This piece joins a drive's output shaft to the valve's stem. The drive must swap with others, so the valve side follows ISO 5211 F05: a 14 mm square, rounded to 18 mm across its corners, that stands 13 mm above the valve's flange on our valve and up to 16 mm on others.

Heights are from that flange. The drive's shaft is a 16 mm square whose lower end is at 17 mm. Its flats are parallel to the stem's. The gearbox's hub turns with it and starts at 28 mm. The drive's foot surrounds the stem with a hole of 31 mm, from the flange to 3.5 mm up.

The joint turns 90° and carries up to 67 Nm when the drive stalls. It must stay on the drive when that is lifted off, and slide onto the stem without force. Some damp gets in. Quantity: 10,000 a year.

Two squares of different size meet end to end, so I use a sleeve with a stepped socket: 14.1 mm up to a height of 17 mm, then 16.15 mm. The shaft's end rests on the step, and a stem 16 mm high still has 1 mm to spare.

The socket is open at both ends and widens only upwards. One stepped core rod can form it, so the sleeve is pressed and sintered in steel, and no square needs broaching. A zinc-flake coat keeps off rust.

The outside is 30 mm, which clears the 31 mm hole and leaves 3.6 mm of wall at the larger square's corners. The sleeve runs from 1 to 27.7 mm, clear of flange and hub.

On our stem 12 mm of square engages. The rounded corners leave flats √(18² - 14²) = 11.3 mm wide. At 67 Nm they see about 3 x 67,000 / (11.3² x 12) = 130 MPa at their edges.

A cross hole for an M5 set screw meets a flat of the shaft and keeps the sleeve on the drive.

The model, in OpenSCAD:

```openscad
// Coupling.

$fn = 96;

HEAD_AF = 14;
SQUARE = 16;
SQUARE_PLAY = 0.15;
SHAFT_Z = 17;
JOURNAL_D = 30;
COUPLING_Z = [1, 27.7];
SET_SCREW_Z = 22.5;
eps = 0.01;

module diamond(flats) {
    rotate(45) square(flats, center = true);
}

// Extrudes a profile from z0 up to z1.
module prism(z0, z1) {
    translate([0, 0, z0]) linear_extrude(height = z1 - z0) children();
}

// For a set screw onto a flat of the square shaft.
module cross_hole(z, d = 5) {
    translate([0, 0, z]) rotate([0, 90, 45]) cylinder(d = d, h = 20);
}

module coupling_socket(past = 0) {
    prism(COUPLING_Z[0] - past, SHAFT_Z + eps) diamond(HEAD_AF + 0.1);  // ISO 5211 F05 socket
    prism(SHAFT_Z, COUPLING_Z[1] + past) diamond(SQUARE + SQUARE_PLAY);
}

module coupling_blank() {
    difference() {
        prism(COUPLING_Z[0], COUPLING_Z[1]) circle(d = JOURNAL_D);
        coupling_socket(past = eps);
    }
}

difference() {
    coupling_blank();
    cross_hole(SET_SCREW_Z);
}
```
